A sensor housing sits over a rover's frame rail from the inside. This piece closes it from the outside and pulls it tight.

- Housing front: 196 x 72 mm, with 3 mm corner radii, standing 0.6 mm behind the rail's outer face.
- The rail, 50 mm high, runs across the whole length, 9 mm above the lower edge.
- Six pilot holes for 2.9 x 13 mm tapping screws, at 0 and ±88 mm along and 4.5 mm from the upper and lower edges. They are 13 mm deep from the rail's outer face.
- It forms the rover's outermost surface, where people brush past, so it should add no more than 6 mm.
- Four are needed each year.

The lid works as a stiff spring. It lies on the rail, and the screws draw its upper and lower edges towards the housing across the 0.6 mm gap. A 5 mm plate does this within the 6 mm allowed.

It is printed flat in PETG on its inner face, which gives a true surface against the rail. The outline follows the housing, 196 x 72 mm with 3 mm corners, and the outer edge has a 0.6 mm chamfer for passing hands and clothes.

Six 3.4 mm holes have counterbores 6 mm wide and 2 mm deep. The heads sink almost flush, and 3 mm of plastic stays under them. A 13 mm screw then reaches 10 mm past the rail's face, and at least 9.4 mm of it sit in the housing.

CAD program (FreeCAD, mm):

```python
"""Orange lid."""

import FreeCAD as App
import Part
from FreeCAD import Vector

ORANGE_L = 196
SLEEVE_H = 72
LID_T = 5
SLEEVE_SCREW_IN = 4.5


def sleeve_screws(length):
    return [(x * (length / 2 - 10), z) for x in (-1, 0, 1) for z in (SLEEVE_SCREW_IN, SLEEVE_H - SLEEVE_SCREW_IN)]


length = ORANGE_L

lid = Part.makeBox(length, LID_T, SLEEVE_H, Vector(-length / 2, -LID_T, 0))
lid = lid.makeFillet(3, [e for e in lid.Edges if e.BoundBox.YLength > LID_T / 2])
lid = lid.makeChamfer(0.6, [e for e in lid.Edges if e.CenterOfMass.y < -LID_T + 0.01])

holes = []
for x, z in sleeve_screws(length):
    start = Vector(x, -LID_T, z)
    holes.append(Part.makeCylinder(1.7, LID_T, start, Vector(0, 1, 0)))
    holes.append(Part.makeCylinder(3, 2, start, Vector(0, 1, 0)))
lid = lid.cut(holes).removeSplitter()

result = lid
Part.show(result)
```
